- Job: close the encoder at the rear of a servo motor against dust and water jets, and carry the feedback lead's outlet.
- Datum: rim, z = 0, on the rear shield; rearward positive, angles from the cable side.
- Shield: spigot 35.97 mm across, 2.5 mm high, with an O-ring. M2 threads start at its top, radius 14.5, at 90° and 270°.
- M3 screw heads, 6 mm across, stand beside the cover at radius 23, 45° and 225°, and must stay reachable.
- Encoder board inside: 32.6 mm across, rear face at z = 10.7, notched 3 mm round each cover screw. Plug and one turn of lead need 6 mm behind it.
- Outlet at 0°: flat 21 mm from the axis, centred at z = 13.5, 4.8 mm hole, M2 threads at ±8.5 mm.
- Room: 30 mm behind the rim.
- About 95 °C; 20,000 a year.

A metal cup spreads heat and takes the outlet's threads directly, so I die cast it in A380 and machine only the rim, the screw holes and the outlet pad.

The cup is 39 mm across and 20 mm long. Its round shape passes inside the M3 heads. The floor is 2 mm thick, which leaves 7.3 mm behind the board. The inside has 2.5° of draft. At the rim it is bored to 36 mm for the spigot, with 1.5 mm of wall left.

Two bosses run down from the floor round the M2 screws and pass the board's notches. They end 0.2 mm short of the spigot, so the rim seats first. The heads are sunk flush, each over a small O-ring, because these holes lead straight inside.

On the cable side a boss 24.6 mm wide at its root is milled flat at 21 mm for the outlet. Two low shoulders, 4 mm high, stand at the rim.

The part in CadQuery (millimetres):

```python
"""Encoder cover."""

from math import radians, tan
import cadquery as cq

FRAME = 40
CORNER_R = 1.5
RELIEF_AT = 12.3
FRONT_L, HOUSING_L, REAR_L, COVER_L = 8, 38, 8.5, 20
REAR_X = FRONT_L + HOUSING_L
COVER_X = REAR_X + REAR_L
DRAFT, CORE_DRAFT = 1, 3
LEAD_IN = 0.3
BORE = 36  # takes the shield's spigot
SPIGOT_L, SPIGOT_ID = 2.5, 33
SEAT_DEPTH = SPIGOT_L + 0.2
POCKET_R = 0.8
CUP_D, CUP_EDGE_R = 39, 1.2
CUP_ID, CUP_FLOOR, CUP_DRAFT = 35.2, 2, 2.5
SHOULDER_L = 4
COVER_SCREW_R = 14.5
COVER_SCREW_ANGLE = 90
COVER_BOSS_D = 4.2
M2_CLEAR = 2.2
HEAD_SINK_D, HEAD_SINK = 4.4, 1.6
GLAND_D = 3.4
GLAND_DEPTH = 0.48
FEEDBACK_PAD = 21
PAD_STOCK = 0.6
OUTLET_PITCH = 17
FEEDBACK_X = 68
CABLE_HOLE = 4.8  # only the lead's cores pass the wall, without its jacket
OUTLET_TAP, OUTLET_DRILL = 4.1, 4.7  # depths


def lean(height, angle=DRAFT):
    return height * tan(radians(angle))


def section(*points):
    """Half section through the axis, from (radius, z) corners."""
    return cq.Workplane("XZ").polyline(points).close()


def blind_tap(d, pitch, tapped, drilled):
    """A blind tapped hole from z = 0 down, with its drill's point."""
    core = (d - pitch) / 2
    return section(
        (0, 0), (d / 2, 0), (d / 2, -tapped), (core, -tapped), (core, -drilled), (0, -drilled - lean(core, 20))
    ).revolve(360, (0, 0), (0, 1))


def cover_shell():
    """The cover's cast shape: cup, two shoulders, cable boss and two screw bosses inside."""
    depth = COVER_L - CUP_FLOOR
    cup = (
        cq.Workplane(obj=cq.Solid.makeCone(CUP_D / 2, CUP_D / 2 - lean(COVER_L), COVER_L))
        .edges(">Z")
        .fillet(CUP_EDGE_R)
    )
    boss_l = FEEDBACK_PAD + PAD_STOCK
    boss = (
        cq.Workplane(origin=(boss_l / 2, 0, 0))
        .placeSketch(cq.Sketch().rect(boss_l, 2 * RELIEF_AT).vertices().fillet(2))
        .extrude(COVER_L, taper=DRAFT)
        .edges(">Z")
        .fillet(CUP_EDGE_R)
    )
    shoulders = (
        cq.Workplane()
        .placeSketch(cq.Sketch().rect(2 * RELIEF_AT - 0.4, FRAME - 0.4).vertices().fillet(CORNER_R))
        .extrude(SHOULDER_L, taper=CORE_DRAFT)
        .edges(">Z")
        .fillet(POCKET_R)
    )
    screw_bosses = (
        cq.Workplane(origin=(0, 0, SEAT_DEPTH))
        .polarArray(COVER_SCREW_R + 2, COVER_SCREW_ANGLE, 360, 2)
        .slot2D(4 + COVER_BOSS_D, COVER_BOSS_D)
        .extrude(depth - SEAT_DEPTH, taper=-CUP_DRAFT)
    )
    room = (
        cq.Workplane(obj=cq.Solid.makeCone(CUP_ID / 2, CUP_ID / 2 - lean(depth, CUP_DRAFT), depth))
        .cut(screw_bosses)
        .edges(">Z")
        .fillet(POCKET_R)
    )
    return cup.union(boss).union(shoulders).cut(room)


r = BORE / 2
seat = section(
    (0, 0), (r + LEAD_IN, 0), (r, LEAD_IN), (r, SEAT_DEPTH), (0, SEAT_DEPTH)
).revolve(360, (0, 0), (0, 1))

# The milled pad under the cable outlet
pad_stock = cq.Workplane("YZ", origin=(FEEDBACK_PAD, 0, 0)).rect(2 * FRAME, 2 * FRAME).extrude(2 * PAD_STOCK)

part = (
    cover_shell()
    .cut(pad_stock)
    .cut(seat)
    .faces(">Z")
    .workplane(origin=(0, 0, COVER_L))
    .polarArray(COVER_SCREW_R, COVER_SCREW_ANGLE, 360, 2)
    .cboreHole(M2_CLEAR, HEAD_SINK_D, HEAD_SINK)
    .faces(">Z")
    .workplane(origin=(0, 0, COVER_L))
    .polarArray(COVER_SCREW_R, COVER_SCREW_ANGLE, 360, 2)
    .hole(GLAND_D, HEAD_SINK + GLAND_DEPTH)
)

outlet = (FEEDBACK_PAD, 0, FEEDBACK_X - COVER_X)
cable_hole = (
    cq.Workplane("YZ", origin=outlet)
    .circle(CABLE_HOLE / 2)
    .extrude(-(FEEDBACK_PAD - SPIGOT_ID / 2 + 1.5))
)
tap = blind_tap(2, 0.4, OUTLET_TAP, OUTLET_DRILL).val()
taps = (
    cq.Workplane("YZ", origin=outlet)
    .rarray(OUTLET_PITCH, 1, 2, 1)
    .eachpoint(lambda loc: tap.moved(loc), True)
)

result = part.cut(cable_hole).cut(taps)
```
